This wheel has to run round an obstacle. Its pin stands on top of a plastic hood that covers the motor's pinion, yet the gear that drives it lies lower, beside the hood.

Heights from the bush face at the foot of the pin:
- Hood: 7.8 mm across up to -1.9 mm, then 6.2 mm across up to -0.1 mm.
- Driving pinion: 12 teeth, module 0.3, 20 degrees, shift +0.3, 9.0 mm away, teeth from -3.7 to -1.2 mm; ratio 4 to 1.
- Another wheel turns below, its top at -3.7 mm, and one above, its underside at 3.5 mm.
- From -1.2 mm up, a neighbouring pinion's tips pass 5.88 mm from the axis.

The wheel is fixed to a hardened steel pinion on the pin. That pinion's lower end, from 0 to 3 mm, has 12 teeth cut down to 3.7 mm across. Stall torque is 0.18 N m; running free, the wheel turns at up to 810 rpm, in grease. Yearly need: 200,000.

The teeth must sit about 4 mm lower than the place where the wheel is held, so it becomes a hat: toothed brim below, crown over the hood, hub on top.

The brim has 48 teeth, module 0.3, shift -0.3, and is 1.5 mm thick. It ends 0.5 mm above the wheel below and 0.5 mm under the neighbouring pinion. The crown is 10.4 mm outside, which clears that pinion by 0.68 mm, and 8.4 mm inside, 0.3 mm off the hood all round.

The brim hangs well below its support and wants to tilt, so the hub grips the stub over 2.7 mm, its 2.9 mm less the chamfers. Its hole is broached to the stub's teeth, 0.015 mm tight, with a 3.3 mm pilot hole and a countersunk mouth.

Tooth force at stall is 180 / 7.2 = 25 N, so brass C360 is enough. It is turned from bar, hollowed, broached and hobbed. The crown is smaller than the 13.47 mm root circle, so the hob passes it.

The model, in build123d:

```python
"""Second wheel. z = 0 is the brim's underside, 3.2 below the bush face at the foot of the pin.

Constants that end in _Z are heights above the servo's floor, where that bush face lies at PINION_2_Z.
"""

import math
from collections import namedtuple
from build123d import *

LEAD_IN = 0.3  # chamfers of crown, hub and hollow
GEAR_CHAMFER = 0.1
Teeth = namedtuple("Teeth", "module count shift face thinning chamfer", defaults=[GEAR_CHAMFER])
PRESSURE_ANGLE, SHIFT = 20, 0.3
FAST, SLOW = 0.03, 0.015  # off each tooth of the fast and the slow meshes, for backlash
WHEEL_1 = Teeth(0.3, 53, -SHIFT, 1.2, FAST)
PINION_1 = Teeth(0.3, 12, SHIFT, 2.5, FAST, 0.4)
WHEEL_2 = Teeth(0.3, 48, -SHIFT, 1.5, FAST)
PINION_2 = Teeth(0.3, 12, SHIFT, 3.1, SLOW)
PINION_3 = Teeth(0.4, 13, SHIFT, 4.7, SLOW)
FACE_GAP = 0.5
PROUD = 0.1  # a thrust face, above what surrounds it
STUB_PRESS = 0.015  # the stub's teeth carry the torque, so the press is light and leaves the pinion's bore free on its pin
Stub = namedtuple("Stub", "d pilot_d length tip_press flank_press", defaults=[STUB_PRESS, STUB_PRESS])
STUB_1 = Stub(3.7, 3.3, WHEEL_1.face + PROUD)
STUB_2 = Stub(3.7, 3.3, 3)  # long, because the second wheel's teeth hang 4 below it
STUB_MOUTH, STUB_MOUTH_ANGLE = 0.2, 120
HAT_D, HAT_BORE_D, HAT_CROWN_T, HAT_HUB_D = 10.4, 8.4, 1.2, 6.6  # crown of the second wheel


def tip_d(teeth):
    return teeth.module * (teeth.count + 2 + 2 * teeth.shift)


def root_d(teeth):
    return teeth.module * (teeth.count - 2.5 + 2 * teeth.shift)


DECK_Z = 24.8
PINION_1_Z = DECK_Z + 2 * PROUD
WHEEL_1_Z = PINION_1_Z + PROUD
WHEEL_2_Z = WHEEL_1_Z + WHEEL_1.face + FACE_GAP
OUTPUT_Z = PINION_3_Z = PINION_1_Z + STUB_1.length + PINION_1.face
WHEEL_3_Z = PINION_3_Z + PINION_3.face
HAT_TOP_Z = WHEEL_3_Z - FACE_GAP
PINION_2_Z = HAT_TOP_Z - STUB_2.length


def polar(radius, angle):
    return radius * math.cos(angle), radius * math.sin(angle)


def half_tooth(teeth, radius):
    """Half the angle that an involute tooth takes at that radius."""
    alpha, pitch_r = math.radians(PRESSURE_ANGLE), teeth.module * teeth.count / 2
    thickness = teeth.module * (math.pi / 2 + 2 * teeth.shift * math.tan(alpha)) - teeth.thinning
    roll = math.acos(min(pitch_r * math.cos(alpha) / radius, 1))
    return thickness / 2 / pitch_r + (math.tan(alpha) - alpha) - (math.tan(roll) - roll)


def tooth_gaps(teeth):
    """The gaps that the hob cuts; a tooth stands on +x."""
    root, tip = root_d(teeth) / 2, tip_d(teeth) / 2 + 0.02
    base = teeth.module * teeth.count / 2 * math.cos(math.radians(PRESSURE_ANGLE))
    start, pitch = max(root, base), 2 * math.pi / teeth.count
    radii = (start, (start + tip) / 2, tip)
    with BuildSketch(mode=Mode.PRIVATE) as gap:
        with BuildLine():
            left = [polar(r, half_tooth(teeth, r)) for r in (root, *radii)]
            right = [polar(r, pitch - half_tooth(teeth, r)) for r in (root, *radii)]
            for flank in (left, right):
                ThreePointArc(*flank[1:])
                if start > root:
                    Line(*flank[:2])
            ThreePointArc(left[0], polar(root, pitch / 2), right[0])
            Polyline(left[-1], polar(tip + teeth.module, pitch / 2), right[-1])
        make_face()
    return Sketch([gap.face().rotate(Axis.Z, math.degrees(k * pitch)) for k in range(teeth.count)])


def stub_outline(pinion, stub, past=0, steps=4):
    """The broached hole that takes a pinion's stub; it follows the flanks and the round tips of its teeth."""
    inner, outer = stub.pilot_d / 2 - 0.02, (stub.d - stub.tip_press) / 2 + past
    radii, pitch = [inner + (outer - inner) * k / steps for k in range(steps + 1)], 2 * math.pi / pinion.count
    side = [(r, half_tooth(pinion, r) - stub.flank_press / 2 / r) for r in radii]
    tip = [(outer, side[-1][1] * (2 * k / steps - 1)) for k in range(1, steps)]
    return [polar(r, k * pitch + a) for k in range(pinion.count) for r, a in [(r, -a) for r, a in side] + tip + side[::-1]]


def section(points, y=0):
    """Half a round piece's section, as (radius, z), beside the upright axis at y."""
    with BuildSketch(Plane.XZ.offset(-y), mode=Mode.PRIVATE) as half:
        Polygon(*points, align=None)
    return half.sketch


def disc_blank(teeth):
    """Section of a plain wheel's rim."""
    c, tip_r = GEAR_CHAMFER, tip_d(teeth) / 2
    return [(tip_r - c, 0), (tip_r, c), (tip_r, teeth.face - c), (tip_r - c, teeth.face)]


HAT_H = HAT_TOP_Z - WHEEL_2_Z
HAT_DEPTH = PINION_2_Z + PROUD - WHEEL_2_Z
HAT_OUTSIDE = [
    *disc_blank(WHEEL_2), (HAT_D / 2, WHEEL_2.face), (HAT_D / 2, HAT_DEPTH + HAT_CROWN_T - LEAD_IN), (HAT_D / 2 - LEAD_IN, HAT_DEPTH + HAT_CROWN_T),
    (HAT_HUB_D / 2, HAT_DEPTH + HAT_CROWN_T), (HAT_HUB_D / 2, HAT_H - LEAD_IN), (HAT_HUB_D / 2 - LEAD_IN, HAT_H)]
HAT_INSIDE = [(HAT_BORE_D / 2 + LEAD_IN, 0), (HAT_BORE_D / 2, LEAD_IN), (HAT_BORE_D / 2, HAT_DEPTH)]
wheel = WHEEL_2
blank = [(0, HAT_DEPTH), *HAT_INSIDE[::-1], *HAT_OUTSIDE, (0, HAT_H)]
pinion = PINION_2
stub = STUB_2

height = max(z for r, z in blank)
with BuildPart() as gear:
    revolve(section(blank), Axis.Z)
    with Locations((0, 0, height)):
        CounterSinkHole(stub.pilot_d / 2, stub.d / 2 + STUB_MOUTH, height, STUB_MOUTH_ANGLE)
    with BuildSketch():
        Polygon(*stub_outline(pinion, stub, STUB_PRESS), align=None)
        Circle((stub.d - stub.tip_press) / 2, mode=Mode.INTERSECT)
    extrude(amount=height, mode=Mode.SUBTRACT)
    extrude(tooth_gaps(wheel), wheel.face, dir=(0, 0, 1), mode=Mode.SUBTRACT)

result = gear.part
```
